This housing carries a robot's forearm and four motors, 1,125 mm out from the shoulder. Origin: elbow axis, on the reducer's face; x forward, z up, d into the housing.

- Reducer: 350 mm pilot, sixteen M12 on 382 mm. Bearing 150 × 16 mm from d 150; 125 mm shaft seal from d 169. Oil-filled.
- Its motor at x −175, d 200: 114.3 mm pilot, four M12 on 200 mm.
- Forearm on x 250, about z 340, d 70: twelve M10 on 222 mm, 8 mm dowel at d −41; 72 mm bearing from x 232.
- Wrist-motor plate on x 100, about the same axis. M8 at (−120, 0), (−120, ±103), (12, ±121), (98, ±85), (152, ±30), dowels at (52, ±98), first value toward −d. Greased gears behind it, up to 136 mm across on the axis; three pinions, up to 74 mm across, 90 mm off it at 0°, 132° and 228°, from −d over the top.
- Stop buffers, 60 kN: radius 231, at 46° and −24°, d −14 to −48.
- Three hose clamps on d 190: M6 at x 140 and 180, z 140; x 158 and 198, z 55; x 176 and 216, z −40.
- Cables pass through along the elbow axis; their bracket on d 200: M6 at x ±8, z 67.
- About 3,100 Nm from the forearm.
- 100 a year.

Every kilogram here costs the shoulder 9.81 × 1.125 = 11 Nm, so the housing is aluminium. A356 is sand-cast with cores, which form the oil room and the grease room without welds.

One casting holds everything: a drum round the reducer, a lobe for its motor and, above, the gearbox with a round collar for the forearm. The 340 mm offset and the 175 mm gear distance are then machined in one piece and need no adjusting.

Aluminium threads need depth: the M12 reducer threads go 24 mm deep, the M8 ones 16 mm, twice their diameter. The M10 ones are 24 mm.

A front rib ties the gearbox to the block under it, and the two stop lugs grow from its head and foot, so their 60 kN goes into the thick front of the casting. Outer cast walls have 1.2° of draft, cored ones are drawn straight, and machined faces have 4 mm of stock.

The part in build123d (millimetres):

```python
"""Elbow housing. The origin is on the elbow axis, 70 mm inside the reducer's face, and Y points out of that face: y = 70 - d."""

import math
from functools import cache
from build123d import *

FOREARM_UP = 340
DRAFT = 1.2
STOCK = 4  # on cast faces that are machined
EDGE = 0.5  # lead-in chamfer
PRESS = 0.02
PIPE_THREAD = 9.73  # G1/8 and R1/8
PITCH = {3: 0.5, 4: 0.7, 5: 0.8, 6: 1, 8: 1.25, 10: 1.5, 12: 1.75, 16: 2, 20: 2.5, PIPE_THREAD: 0.907}
DOWEL = (8, 20)
ZERO_HOLE = (4, 8)  # a pair at each joint: the mastering gauge's two pins enter when the axis stands at 0
GREASE_PLUG = 8  # length, DIN 906
PLUG_THREAD, PLUG_PITCH, PLUG_SEAT_D = 16, 1.5, 25  # oil plugs DIN 908


def polar(radius, angle):
    return radius * math.cos(math.radians(angle)), radius * math.sin(math.radians(angle))


def ring(diameter, count, start=0, centre=(0, 0)):
    """Evenly spaced places on a circle."""
    spots = [polar(diameter / 2, start + 360 * k / count) for k in range(count)]
    return [(centre[0] + x, centre[1] + y) for x, y in spots]


def mirrored(spots):
    """The places and their images across the first axis."""
    return [*spots, *((u, -v) for u, v in reversed(spots) if v)]


MAIN_MODULE, MAIN_PINION_TEETH = 2.5, 26
LARGE = dict(flange=480, pilot=420, case_screws=ring(452, 20, 9), output=350, output_screws=ring(290, 12, 15),
             teeth=98, ratio=47, shift=0, wall=140, tube=150, cord=3, kg=(52, 68, 5))
SMALL = dict(flange=410, pilot=350, case_screws=ring(382, 16, 11.25), output=290, output_screws=ring(240, 12, 15),
             teeth=114, ratio=41, shift=38, wall=184, tube=188, cord=3, kg=(32, 42, 5))
for size in (LARGE, SMALL):
    size["offset"] = MAIN_MODULE * (size["teeth"] + MAIN_PINION_TEETH) / 2
    size["dowel"] = (math.hypot(*size["output_screws"][0]), 0)
PILOT_LAND = 22
GEAR_BORE = 106
CENTRE_BEARING, CENTRE_BEARING_AT = (120, 150, 16), 112  # 61824
SEAL, SEAL_AT = (100, 125, 12), 131  # it runs on a hardened and plunge-ground track
MOTOR_FACE, MOTOR_PAD_D, MOTOR_PILOT_DEPTH, CENTRE_BOSS_D, CENTRE_RIM_D = 162, 250, 14, 200, 156
SMALL_PLUG = 23
LARGE_PLUG = 40
BIG_MOTOR = dict(side=180, flange=16, body=215, length=292, pilot=114.3, spigot=3, circle=200, screw=12, shaft=35, shoulder=5, end_screw=12,
                 reach=79, key=(10, 3), ring=122, cord=3, kg=(19, 7), plugs=(LARGE_PLUG, SMALL_PLUG), socket=140)
DRUM_LEFT = 70
ELBOW_STOP = dict(name="Elbow", inner=214, outer=249, thick=54, lap=(84, 118))
ELBOW_LUG_ANGLE = 46
ZERO_ANGLE = {1: 90, 2: -45, 3: 135, 4: -90, 5: 234, 6: -90}
LIFTING_THREAD = 12  # for an eye bolt on top of the forearm's collar
BRACKET_SCREWS = [(0, -8), (0, 8)]
BRACKET_THREAD = 11
MOUTH_SCREWS_R = 67
ELBOW_RIGHT, ELBOW_LEFT, ELBOW_FRONT, ELBOW_BOTTOM, ELBOW_WALL = -120, 120, 250, -100, 13
DRIVE_3 = Plane((0, DRUM_LEFT, 0), (-1, 0, 0), (0, -1, 0))
GEARBOX_REAR, GEARBOX_FRONT, GEARBOX_COLLAR_D = 100, 226, 260
GEARBOX_PLAN = mirrored([(-131, 133), (25, 133), (163, 68)])  # across and up from the forearm's axis
FRONT_POCKET = dict(width=196, low=-80, high=185, depth=16)
MOTOR_PLATE_SCREWS = mirrored([(-120, 0), (-120, 103), (12, 121), (98, 85), (152, 30)])
MOTOR_PLATE_DOWELS = mirrored([(52, 98)])
WRIST_MODULE = 2
WRIST_TEETH = {4: (66, 24), 5: (61, 29), 6: (55, 35)}
WRIST_OFFSET = WRIST_MODULE * sum(WRIST_TEETH[5]) / 2
WRIST_MOTOR_ANGLE = {4: 132, 5: 228, 6: 0}  # from the left, over the top
WRIST_MOTOR_AT = {axis: polar(WRIST_OFFSET, angle) for axis, angle in WRIST_MOTOR_ANGLE.items()}
HOSE_CLAMPS, HOSE_CLAMP_SCREWS = [(160, 140), (178, 55), (196, -40)], (-20, 20)
FOREARM_SCREWS = ring(222, 12, 15)
FOREARM_DOWEL = (111, 0)
ROLL_BEARING, ROLL_BEARING_AT = (50, 72, 12), 232  # 61910


def facing(axis, at):
    """A plane square to a link's axis whose Z points along it: "+Y" has (x, -z) in it, "-Y" (x, z), "+X" (y, z), "-X" (-y, z)."""
    x_dir, z_dir = {"+X": ((0, 1, 0), (1, 0, 0)), "-X": ((0, -1, 0), (-1, 0, 0)), "+Y": ((1, 0, 0), (0, 1, 0)),
                    "-Y": ((1, 0, 0), (0, -1, 0)), "+Z": ((1, 0, 0), (0, 0, 1)), "-Z": ((1, 0, 0), (0, 0, -1))}[axis]
    return Plane(at, x_dir, z_dir)


def turned_over(plane):
    return Plane(plane.origin, plane.x_dir, -plane.z_dir)


def section(outside, inside=(), edge=EDGE):
    """Half section (radius, z) of a round piece from its steps, with the square outer corners broken."""
    def along(steps):
        return [p for d, z0, z1, *end in steps for p in ((d / 2, z0), ((end[0] if end else d) / 2, z1))]

    low, high = outside[0][1], outside[-1][2]
    hollow = along(inside)
    if not inside or inside[0][1] > low:
        hollow = [(0, low), (0, inside[0][1] if inside else high), *hollow]
    if inside and inside[-1][2] < high:
        hollow += [(0, inside[-1][2]), (0, high)]
    points = along(outside) + hollow[::-1]
    points = [p for p, before in zip(points, points[-1:] + points) if p != before]
    broken = []
    for a, b, c in zip(points[-1:] + points, points, points[1:] + points[:1]):
        into, out = Vector(b) - Vector(a), Vector(c) - Vector(b)
        if edge and b[0] and min(into.length, out.length) > 1.5 * edge and into.normalized().cross(out.normalized()).Z > 0.999:
            broken += [tuple(Vector(b) - into.normalized() * edge)[:2], tuple(Vector(b) + out.normalized() * edge)[:2]]
        else:
            broken.append(b)
    return broken


def spun(points):
    with BuildPart(mode=Mode.PRIVATE) as body:
        with BuildSketch(Plane.XZ):
            Polygon(*points, align=None)
        revolve(axis=Axis.Z)
    return body.part


def place(body, plane=Plane.XY, spots=((0, 0),), mode=Mode.ADD):
    with Locations(plane), Locations(*spots):
        add(body, mode=mode)


def turned(points, plane=Plane.XY):
    place(spun(points), plane)


def boss(plane, *steps, at=((0, 0),)):
    place(spun(section(steps, edge=0)), plane, at)


def bore(plane, *steps, at=((0, 0),)):
    place(spun(section(steps, edge=0)), plane, at, Mode.SUBTRACT)


def seat(plane, d, depth, at=((0, 0),)):
    """A pilot bore into the face on the plane, with its lead-in."""
    bore(plane, (d, -depth, -EDGE), (d, -EDGE, 0, d + 2 * EDGE), at=at)


def drilled(plane, spots, d, depth):
    """Holes into the face on the plane, ending in the drill's point."""
    bore(plane, (0, -depth - 0.18 * d, -depth, d), (d, -depth, 0), at=spots)


def tapped(plane, spots, thread, depth):
    """Blind threads, drilled three pitches deeper."""
    core, end = thread - PITCH[thread], depth + 3 * PITCH[thread]
    bore(plane, (0, -end - 0.18 * core, -end, core), (core, -end, -depth), (thread, -depth, 0), at=spots)


def radial(plane, radius, angle, z):
    """A plane on a round face about the given plane's Z, pointing out of it."""
    return Plane(plane.from_local_coords((*polar(radius, angle), z)), plane.z_dir, plane.from_local_coords(polar(1, angle)) - plane.origin)


def zero_hole(plane):
    d, depth = ZERO_HOLE
    bore(plane, (0, -depth - 0.3 * d, -depth, d), (d, -depth, 1))


def dowel_seat(plane, spots, size, tight=True):
    d, length = size
    drilled(plane, spots, d - PRESS * tight, length / 2 + 2)


def grease_port(plane, depth, proud=2):
    """A pipe thread and the way behind it."""
    bore(plane, (PIPE_THREAD - PITCH[PIPE_THREAD], -depth, -GREASE_PLUG - 2), (PIPE_THREAD, -GREASE_PLUG - 2, proud))


def o_ring_seat(unit):
    """Bore and cord of the O-ring round a unit's pilot."""
    return unit["pilot"] + 2 * unit["cord"] - 1, unit["cord"]


def o_ring_way(unit):
    """Middle diameter, width and depth of its groove: squeezed 22%, filled to 75%."""
    bore_d, cord = o_ring_seat(unit)
    return bore_d + cord, 4 * cord / 3, 0.78 * cord


def o_ring_groove(unit, plane, at=((0, 0),)):
    d, width, depth = o_ring_way(unit)
    place(spun(section([(d + width, -depth, 0)], [(d - width, -depth, 0)], 0)), plane, at, Mode.SUBTRACT)


def shape(points, radius=0):
    """A polygon with all its corners rounded."""
    with BuildSketch(mode=Mode.PRIVATE) as outline:
        turn = sum(a[0] * b[1] - a[1] * b[0] for a, b in zip(points, points[1:] + points[:1]))
        Polygon(*(points if turn > 0 else points[::-1]), align=None)
        if radius:
            fillet(outline.vertices(), radius)
    return outline.sketch


def disc(d, at=(0, 0)):
    with BuildSketch(mode=Mode.PRIVATE) as outline:
        with Locations(at):
            Circle(d / 2)
    return outline.sketch


def oblong(x0, x1, y0, y1, radius=0):
    return shape([(x0, y0), (x1, y0), (x1, y1), (x0, y1)], radius)


def belt(a, da, b, db):
    """The outline round two circles."""
    way = math.degrees(math.atan2(b[1] - a[1], b[0] - a[0]))
    side = math.degrees(math.acos((da - db) / 2 / math.dist(a, b)))
    on = lambda centre, d, angle: Vector(centre) + Vector(polar(d / 2, way + angle))
    with BuildSketch(mode=Mode.PRIVATE) as outline:
        with BuildLine():
            ThreePointArc(on(a, da, side), on(a, da, 180), on(a, da, -side))
            Line(on(a, da, -side), on(b, db, -side))
            ThreePointArc(on(b, db, -side), on(b, db, 0), on(b, db, side))
            Line(on(b, db, side), on(a, da, side))
        make_face()
    return outline.sketch


def blended(*outlines, radius, less=()):
    """Outlines joined into one, with their corners rounded."""
    with BuildSketch(mode=Mode.PRIVATE) as joined:
        for outline in outlines:
            add(outline)
        for outline in less:
            add(outline, mode=Mode.SUBTRACT)
        edges, corners = joined.edges(), []
        for vertex in joined.vertices():
            ways = [e.tangent_at(k) for e in edges for k in (0, 1) if (e @ k - vertex.center()).length < 1e-4]
            if len(ways) == 2 and abs(ways[0].dot(ways[1])) < 0.98:
                corners.append(vertex)
        if radius and corners:
            fillet(corners, radius)
    return joined.sketch


def slab(outline, plane, z0, z1, mode=Mode.ADD):
    extrude(plane.offset(z0) * outline, z1 - z0, dir=plane.z_dir, mode=mode)


def tapering(outline, height, edge=0):
    """A cast body that stands on the outline, with draft and a rounded top edge."""
    with BuildPart(mode=Mode.PRIVATE) as body:
        extrude(outline, height, dir=(0, 0, 1), taper=DRAFT)
        if edge:
            fillet(body.faces().sort_by(Axis.Z)[-1].edges(), edge)
    return body.part


def drafted(outline, right, left, edges=(0, 0), parting=0):
    """A cast body across a link from an outline (x, z), with draft both ways from the parting."""
    plane = Plane.XZ.offset(-parting)
    place(tapering(outline, parting - right, edges[0]), plane)
    if left > parting:
        place(tapering(outline, left - parting, edges[1]).mirror(Plane.XY), plane)


def cored(outline, plane, z0, z1, edge=6, mode=Mode.ADD):
    """A stretch of a core, with rounded edges for the casting's fillets."""
    with BuildPart(mode=Mode.PRIVATE) as body:
        extrude(outline, z1 - z0, dir=(0, 0, 1))
        fillet(body.faces().filter_by(Plane.XY).edges(), edge)
    place(body.part, plane.offset(z0), mode=mode)


def drive_room(plane, size, lobe=True):
    """Oil room round a main reducer and its gears."""
    ceiling, bearing = size["wall"] - 16, CENTRE_BEARING_AT + size["shift"]
    land, wide, hub = size["pilot"] / 2 - STOCK, size["pilot"] / 2 + 4, CENTRE_BOSS_D / 2 - 8
    turned([(0, -STOCK), (land, -STOCK), (land, PILOT_LAND - 4), (wide, PILOT_LAND + 4), (wide, ceiling - 8), (wide - 8, ceiling),
            (hub + 8, ceiling), (hub, bearing - 4), (GEAR_BORE / 2 + 14, bearing - 4), (GEAR_BORE / 2 - STOCK, bearing + 16),
            (GEAR_BORE / 2 - STOCK, MOTOR_FACE + size["shift"] + STOCK), (0, MOTOR_FACE + size["shift"] + STOCK)], plane)
    if lobe:
        cored(disc(MOTOR_PAD_D - 36, (size["offset"], 0)) & oblong(CENTRE_BOSS_D / 2 + 20, 400, -200, 200), plane, 78, ceiling - 1)
        boss(plane, (BIG_MOTOR["pilot"] - 2 * STOCK, ceiling - 14, MOTOR_FACE + size["shift"] + STOCK), at=[(size["offset"], 0)])


def drive_seats(plane, size):
    """Pilot, threads, bearing seat and seal seat of a main drive."""
    face, bearing, seal = turned_over(plane), CENTRE_BEARING_AT + size["shift"], SEAL_AT + size["shift"]
    seat(face, size["pilot"], PILOT_LAND + 4)
    tapped(face, size["case_screws"], 12, 24)
    seat(face.offset(2 - bearing), CENTRE_BEARING[1], CENTRE_BEARING[2] + 2)
    bore(plane, (CENTRE_BOSS_D - 4, bearing - 6, bearing - 2), (GEAR_BORE, bearing - 2, bearing + CENTRE_BEARING[2]),
         (CENTRE_BEARING[1] - 10, bearing + CENTRE_BEARING[2], seal), (SEAL[1], seal, seal + SEAL[2]),
         (GEAR_BORE, seal + SEAL[2], MOTOR_FACE + size["shift"] + STOCK))


def motor_screws(motor, centre=(0, 0)):
    return ring(motor["circle"], 4, 45, centre)


def mouth_bracket_seat(plane, size):
    """On the rim of the cable way, inside the harness's bend."""
    return Plane(plane.location * Pos(0, -MOUTH_SCREWS_R, MOTOR_FACE + size["shift"]) * Rot(0, 0, 90))


def motor_seat(plane, size):
    face = plane.offset(MOTOR_FACE + size["shift"])
    slab(belt((0, 0), CENTRE_RIM_D + 10, (size["offset"], 0), MOTOR_PAD_D + 6), face, 0, 2 * STOCK, Mode.SUBTRACT)
    seat(face, BIG_MOTOR["pilot"], MOTOR_PILOT_DEPTH, [(size["offset"], 0)])
    o_ring_groove(BIG_MOTOR, face, [(size["offset"], 0)])
    tapped(face, motor_screws(BIG_MOTOR, (size["offset"], 0)), BIG_MOTOR["screw"], 22)
    tapped(mouth_bracket_seat(plane, size), BRACKET_SCREWS, 6, BRACKET_THREAD)


def oil_port(plane, depth=30):
    """Spot face and thread of an oil plug; the plane lies on the spot face."""
    bore(plane, (PLUG_THREAD - PLUG_PITCH, -depth, -14), (PLUG_THREAD, -14, 0), (PLUG_SEAT_D, 0, 6))


ELBOW_RIB_ANGLE = math.degrees(math.asin((ELBOW_BOTTOM - 2) / ELBOW_STOP["outer"]))
FOREARM = facing("+X", (0, 0, FOREARM_UP))
GEARBOX_FACE = turned_over(FOREARM.offset(GEARBOX_REAR))
ELBOW_SIDE = Plane.XZ.offset(-ELBOW_RIGHT)
HOSE_CLAMP_HOLES = [(x + u, z) for x, z in HOSE_CLAMPS for u in HOSE_CLAMP_SCREWS]
GEARBOX_PORTS = [facing("+Y", (165, GEARBOX_PLAN[2][0] - 2, FOREARM_UP + z)) for z in (-36, 36)]  # inlet and outlet
ELBOW_PORTS = [*(facing("-Y", (x, DRUM_LEFT - SMALL["wall"], z)) for x, z in (polar(145, 85), polar(150, -90))),
               facing("-X", (-SMALL["offset"] - MOTOR_PAD_D / 2 - 6, -60, 0))]
FOREARM_THROUGH = [FOREARM_SCREWS[k] for k in (0, 4, 7, 11)]  # these threads take the fixture's screws
ELBOW_AXIS = facing("-Y", (0, 0, 0))
ELBOW_EYE = radial(FOREARM, GEARBOX_COLLAR_D / 2, 90, ELBOW_FRONT - 13)


@cache
def elbow_skin():
    motor, (right, high), (_, _), (left, low) = (-SMALL["offset"], 0), *GEARBOX_PLAN[:3]
    face, front = DRUM_LEFT - MOTOR_FACE - SMALL["shift"] - STOCK, ELBOW_FRONT + 2
    block = [(96, -180), (front, ELBOW_BOTTOM - 2), (front, 222), (GEARBOX_FRONT, 246), (GEARBOX_REAR + 6, 246), (GEARBOX_REAR + 6, 150)]
    pocket = oblong(-FRONT_POCKET["width"] / 2, FRONT_POCKET["width"] / 2, FRONT_POCKET["low"], FRONT_POCKET["high"], 20)
    with BuildPart() as skin:
        # gearbox, with the collar for the forearm
        drafted(oblong(GEARBOX_REAR - 2 * STOCK, GEARBOX_FRONT + 2, FOREARM_UP - high, FOREARM_UP + high + 3, 3), right, left, (2, 2))
        for side in (1, -1):
            corner = [(GEARBOX_PLAN[1][0] - 21, side * (high + 10)), (left + 21, side * (low - 10)), (left + 21, side * (high + 10))]
            slab(shape(corner), FOREARM, 0, ELBOW_FRONT, Mode.SUBTRACT)
        boss(FOREARM, (GEARBOX_COLLAR_D - 40, GEARBOX_FRONT - 14, GEARBOX_FRONT - 4, GEARBOX_COLLAR_D), (GEARBOX_COLLAR_D, GEARBOX_FRONT - 4, ELBOW_FRONT + STOCK))
        # the block under it, and its front rib
        drafted(shape(block, 8), ELBOW_RIGHT, DRUM_LEFT + STOCK, (4, 0))
        drafted(oblong(ELBOW_FRONT - 32, front + 0.5, ELBOW_BOTTOM - 2, 230, 7), -2, ELBOW_LEFT, (0, 4))
        for angle, back in ((ELBOW_LUG_ANGLE, (129, 70)), (ELBOW_RIB_ANGLE, (-20,))):
            lug = [*(polar(ELBOW_STOP[r], angle) for r in ("inner", "outer")), *((ELBOW_FRONT - 26, z) for z in back)]
            drafted(shape(lug, 2), DRUM_LEFT - 12, ELBOW_STOP["lap"][1], parting=DRUM_LEFT - 6)
        cored(pocket, facing("+X", (ELBOW_FRONT, 0, 0)), -FRONT_POCKET["depth"], 20, 8, Mode.SUBTRACT)
        # drum, motor lobe and centre boss
        drafted(disc(SMALL["flange"] + 2), DRUM_LEFT - SMALL["wall"], DRUM_LEFT + STOCK, (8, 0))
        drafted(disc(MOTOR_PAD_D + 14, motor), ELBOW_RIGHT + 2, 12, (8, 6))
        drafted(disc(MOTOR_PAD_D, motor), face, 0)
        drafted(disc(CENTRE_BOSS_D + 5), ELBOW_RIGHT - 4, 0, (5, 0))
        drafted(disc(CENTRE_RIM_D + 5), face, 0)
    return skin.part


@cache
def elbow_room():
    inner = mirrored([(u - math.copysign(ELBOW_WALL + 3, u) * (abs(u) > 100), v - ELBOW_WALL - 3) for u, v in GEARBOX_PLAN[:3]])
    window = blended(disc(144), *(disc(84, at) for at in WRIST_MOTOR_AT.values()), radius=12)
    corner = shape([(90, -135), (ELBOW_FRONT - 31, -88), (ELBOW_FRONT - 31, 196), (GEARBOX_REAR + 22, 196), (GEARBOX_REAR + 16, 100)], 12)
    with BuildPart() as room:
        drive_room(DRIVE_3, SMALL)
        cored(corner, Plane.XZ, 36 - DRUM_LEFT, -ELBOW_RIGHT - 24)
        cored(shape(inner, 12), FOREARM, GEARBOX_REAR + 24, GEARBOX_FRONT - 14)
        slab(window, FOREARM, GEARBOX_REAR - 2 * STOCK, GEARBOX_REAR + 32)
        boss(FOREARM, (ROLL_BEARING[1] - 8, GEARBOX_FRONT - 20, ELBOW_FRONT + STOCK))
    return room.part


with BuildPart() as housing:
    add(elbow_skin())
    add(elbow_room(), mode=Mode.SUBTRACT)
    bore(DRIVE_3, (SMALL["flange"] + 12, -2 * STOCK, 0))
    drive_seats(DRIVE_3, SMALL)
    motor_seat(DRIVE_3, SMALL)
    slab(oblong(-200, 200, -GEARBOX_PLAN[0][1] - 1, 200), FOREARM, GEARBOX_REAR - 3 * STOCK, GEARBOX_REAR, Mode.SUBTRACT)
    tapped(GEARBOX_FACE, MOTOR_PLATE_SCREWS, 8, 16)
    front = FOREARM.offset(ELBOW_FRONT)
    bore(front, (GEARBOX_COLLAR_D + 6, 0, 2 * STOCK))
    seat(front, ROLL_BEARING[1] - PRESS, ELBOW_FRONT - ROLL_BEARING_AT)
    tapped(front, FOREARM_SCREWS, 10, 24)
    tapped(ELBOW_SIDE, HOSE_CLAMP_HOLES, 6, 12)
    dowel_seat(GEARBOX_FACE, MOTOR_PLATE_DOWELS, DOWEL)
    dowel_seat(front, [FOREARM_DOWEL], DOWEL)
    bore(front, (10 - PITCH[10], GEARBOX_FRONT - ELBOW_FRONT - 15, 0), at=FOREARM_THROUGH)
    for plane in GEARBOX_PORTS:
        oil_port(plane, 22)
    for plane in ELBOW_PORTS:
        grease_port(plane, 30)
    zero_hole(radial(ELBOW_AXIS, SMALL["flange"] / 2 + 0.5, ZERO_ANGLE[3], -24))
    tapped(ELBOW_EYE, [(0, 0)], LIFTING_THREAD, 24)

result = housing.part
```
